Design the housing for our rover's strain wave gear; on four of the seven it is also a swing arm's pivot shaft. Fourteen a year.

Datum z = 0: the seat of the fixed gear ring, 110 × 14, with twelve M5 on 100. A 110 motor flange, 8 thick, lies on it. The flexible cup is 80 across and reaches −24.

Inside, 62 × 14 bearings start at −56 and −83, with a 62 × 7 seal outboard. Outside, 90-bore pivot bearings occupy −27 to −40 and −69 to −82, slid on by hand; a 98-bore encoder ring needs −25 to −19.

At −92 the arm bolts on: on a 76 circle, dowels (6 mm) every 90 degrees and M6 at 30 and 60 degrees between.

A crank's tongue, 32 wide and bored 110.6, reaches from 22 down to 2, at +105 or −105 degrees. It may bring 660 N·m. One copy slides into a 120 bore.

Nearly every interface is round and shares one axis, so I turn the housing from both ends, then drill and notch it on the mill.

The nose has a 14 mm wall between the 62 mm seats and the 90 mm pivot bearings. The 76 mm circle runs down its middle, leaving 4 mm each side of the M6 threads. A rib inside, 13 mm wide, separates the output bearings. The shoulder at −27 backs the inboard pivot bearing, and the 98 mm neck carries the encoder ring.

The 118 mm rim has a notch at each crank angle, so one part suits left and right arms. If the tongue took all the torque, it would press with 660 / 0.057 = 11.6 kN on 3.7 × 19 mm, about 165 MPa. That decides 7075-T6: its yield is near three times that, where 6061 would leave 1.7.

The flange is 16 mm deep below the gear seat, enough for 12 mm of M5 thread and the drill's run-out.

The part in CadQuery (millimetres):

```python
"""Gear housing. Holds the strain wave set; at a shoulder its nose is the arm's hollow pivot shaft."""

import math
import cadquery as cq

PITCH = {3: 0.5, 4: 0.7, 5: 0.8, 6: 1, 8: 1.25, 10: 1.5}  # ISO 261 coarse
DOWEL_D = 6
DOWEL_IN = 9
DOWEL_SEAT = 5.98
TIGHT = 0.01
SLIP = 0.05
SPLINE_D = 110
SPLINE_PCD = 100
SPLINE_BOLTS = 12
CUP_END = -23.8
GEAR_D, GEAR_FLANGE, GEAR_RIM, GEAR_NECK, GEAR_SHOULDER, GEAR_ROOM = 118, -16, 21, 98, -27, 84
NOSE_D = 90
NOSE_END = -92
NOSE_PCD = 76
OUTPUT_BEARING, OUTPUT_SEATS = (35, 62, 14), (-56, -83)  # 7007
MOTOR_FLANGE = 22
CRANK_ANGLE = 105
EYE_R = 16
DOG_LONG = 20


def polar(r, angle, about=(0, 0)):
    return about[0] + r * math.cos(math.radians(angle)), about[1] + r * math.sin(math.radians(angle))


def circle_of(d, count, start=0, about=(0, 0)):
    return [polar(d / 2, start + 360 * k / count, about) for k in range(count)]


def half_section(*corners):
    """Half of a round piece, from corners (diameter, z) or (diameter, z, chamfer)."""
    spots, outline = [cq.Vector(c[0] / 2, c[1]) for c in corners], []
    for k, corner in enumerate(corners):
        beside = (spots[k - 1], spots[(k + 1) % len(spots)])
        outline += [spots[k] + (other - spots[k]).normalized() * corner[2] for other in beside] if len(corner) > 2 else [spots[k]]
    return cq.Workplane("XZ").polyline([(p.x, p.y) for p in outline]).close()


def drill(body, face, points, d, deep):
    """Holes into the open part, from a plane that looks out of it."""
    return body.copyWorkplane(face).pushPoints(points).hole(d, deep)


def tap(body, face, points, d, deep):
    """Blind threads, with the core hole three pitches deeper."""
    body = drill(body, face, points, d, deep)
    return drill(body, face, points, round(d - PITCH[d] + 0.01, 1), deep + 3 * PITCH[d])


def ream(body, face, points):
    """Blind seats for dowels, drilled deeper."""
    body = drill(body, face, points, DOWEL_SEAT, DOWEL_IN)
    return drill(body, face, points, DOWEL_D - 0.2, DOWEL_IN + 3)


def top(z):
    return cq.Workplane("XY", origin=(0, 0, z))


def under(z):
    return cq.Workplane(cq.Plane((0, 0, z), (1, 0, 0), (0, 0, -1)))


NOSE_DOWELS, NOSE_HOLES = circle_of(NOSE_PCD, 4), circle_of(NOSE_PCD, 4, 30) + circle_of(NOSE_PCD, 4, 60)


def dog_notches():
    """A crank's dog lies in one or the other, for a left or a right arm."""
    return (
        top(MOTOR_FLANGE - DOG_LONG - 0.5)
        .polarArray(SPLINE_D / 2, -CRANK_ANGLE, 2 * CRANK_ANGLE, 2)
        .rect(22, 2 * (EYE_R + SLIP))
        .extrude(DOG_LONG)
    )


seat, wide = OUTPUT_BEARING[1] - 2 * TIGHT, OUTPUT_BEARING[2]
nose = NOSE_D - 2 * TIGHT  # slides through the pivot bearings by hand
housing = half_section(
    (seat, NOSE_END, 0.5), (nose, NOSE_END, 0.8), (nose, GEAR_SHOULDER), (GEAR_NECK, GEAR_SHOULDER, 0.5), (GEAR_NECK, GEAR_FLANGE),
    (GEAR_D, GEAR_FLANGE, 0.5), (GEAR_D, GEAR_RIM, 0.5), (SPLINE_D, GEAR_RIM, 0.5), (SPLINE_D, 0), (GEAR_ROOM, 0, 0.5), (GEAR_ROOM, CUP_END + 2), (GEAR_ROOM - 8, CUP_END - 2),
    (seat, CUP_END - 2, 0.8), (seat, OUTPUT_SEATS[0]), (seat - 6, OUTPUT_SEATS[0]), (seat - 6, OUTPUT_SEATS[1] + wide), (seat, OUTPUT_SEATS[1] + wide),
).revolve(360, (0, 0, 0), (0, 1, 0))
housing = tap(housing, top(0), circle_of(SPLINE_PCD, SPLINE_BOLTS), 5, 12)
housing = tap(housing, under(NOSE_END), NOSE_HOLES, 6, 14)
housing = ream(housing, under(NOSE_END), NOSE_DOWELS)
housing = housing.cut(dog_notches())

result = housing
```
